- The outer arm of a folding drone, from the fold joint to the motor. Wires and a spray hose run inside.
- Datum: the fold point on the arm's axis; x outward, z up.
- Fold joint: socket for a 50 mm round, x = 40 to 100; M5 cross bolt at x = 90, level but for a 3° rise to the left, looking outward.
- Speed controller: clamps round the arm from x = 330 to 472. Its power leads run inside the arm from the fold and rise into it at x = 365, through a grommet for a 25 mm hole in the arm's top; a nozzle lead drops from it into the arm at x = 409 through one for an 8 mm hole.
- Motor bracket: bore 50.6 mm, x = 550 to 614; level M5 bolts at 557 and 607.
- Below, a 14 mm hose stem passes at x = 570 and an 8 mm grommet at x = 594.
- Motor thrust: 540 N upward at x = 582.
- 8,000 a year.

Tube does the whole job: it is the beam, the duct for the wires and a round for every clamp. I choose 50 × 2 mm in 6061-T6, sawn to 574 mm to run from x = 40 to 614, then drilled and anodised.

Bending is greatest at the fold socket's mouth: 540 × 0.482 = 260 N m, over 3,480 mm³, is 75 MPa. Yield is about 275 MPa.

The 25 mm hole for the power leads is the one that weakens the tube. There the moment is down to 540 × 0.217 = 117 N m. The hole cuts the second moment of area from 87,000 to about 54,000 mm⁴, so the net section sees 117,000 × 26.5 / 54,000 = 57 MPa. It also lies on top, which thrust puts in compression.

Cross-bolt holes are 5.2 mm and lie near the neutral axis. The lower holes, 15 and 9 mm, clear their fittings by 0.5 mm all round and sit under the motor, where the moment is small.

The part in build123d (millimetres):

```python
"""Outer arm ccw. Here x starts at the arm's root: the fold point, the brief's datum, is at x = 318 (HINGE_AT)."""

import math
from collections import namedtuple
from build123d import *

Y = Vector(0, 1, 0)
Z = Vector(0, 0, 1)
CUT = Mode.SUBTRACT
BOTH = (1, -1)
PITCH = {3: 0.5, 4: 0.7, 5: 0.8, 6: 1.0, 8: 1.25}  # ISO 261 coarse
SNUG = {4: 4.2, 5: 5.2, 6: 6.2}  # for bolts in shear
Bore = namedtuple("Bore", "at along d depth kind thread", defaults=("drill", 0))  # thread: its depth in a blind hole
TUBE_D, TUBE_WALL = 50, 2
HINGE_AT = 318
ESC_AT = 719
ELBOW_AT = 888
MOTOR_AT = 900
LEAD_AT = 912
HINGE_ROLL = 3
MOUTH = 40
OUTER_BOLTS = (90,)
FEED_HOLE = -36
NOZZLE_HOLE = 8
LEAD_HOLE = 8
BRACKET_HALF = 32
BRACKET_BOLT = 25
ELBOW_D = 14


def polar(r, angle):
    return r * math.cos(math.radians(angle)), r * math.sin(math.radians(angle))


def at_x(x):
    """A sketch plane with (y, z) as its axes."""
    return Plane.YZ.offset(x)


def drill(holes):
    tools = []
    for h in holes:
        r = h.d / 2
        core = r - PITCH.get(h.d, 0) / 2
        wall = [(r, h.thread), (core, h.thread), (core, h.depth), (0, h.depth + 0.6 * core)] if h.thread else [(r, h.depth), (0, h.depth)]
        half = Face(Wire.make_polygon([(u, 0, v) for u, v in [(0, 0), (r, 0), *wall]]))
        tools.append(Plane(h.at, z_dir=h.along) * Solid.revolve(half, 360, Axis.Z))
    add(tools, mode=CUT)


def across(centre, along, width, d, kind="drill"):
    """A hole right through a tube or boss of that width."""
    return Bore(Vector(centre) - Vector(along) * (width / 2), along, d, width, kind)


ARM_OUTLETS = ((ELBOW_AT, ELBOW_D), (LEAD_AT, LEAD_HOLE))  # for the nozzle's hose and lead; spare on the front arms


def hinge_bolt_holes(hand, stations):
    return [across((HINGE_AT + x, 0, 0), Vector(0, *polar(1, hand * HINGE_ROLL)), TUBE_D, SNUG[5]) for x in stations]


def outer_arm_holes(hand):
    return [*hinge_bolt_holes(hand, OUTER_BOLTS), *(across((MOTOR_AT + s * BRACKET_BOLT, 0, 0), Y, TUBE_D, SNUG[5]) for s in BOTH),
            Bore((ESC_AT + FEED_HOLE, 0, TUBE_D / 2), -Z, 25, 10), Bore((ESC_AT + NOZZLE_HOLE, 0, TUBE_D / 2), -Z, LEAD_HOLE, 4),
            *(Bore((x, 0, -TUBE_D / 2), Z, d + 1, 6) for x, d in ARM_OUTLETS)]


OUTER_ARM = (HINGE_AT + MOUTH, MOTOR_AT + BRACKET_HALF)
d = TUBE_D
wall = TUBE_WALL
span = OUTER_ARM
holes = outer_arm_holes(1)

with BuildPart() as part:
    with BuildSketch(at_x(span[0])):
        Circle(d / 2)
        Circle(d / 2 - wall, mode=CUT)
    extrude(amount=span[1] - span[0])
    drill(holes)

result = part.part
```
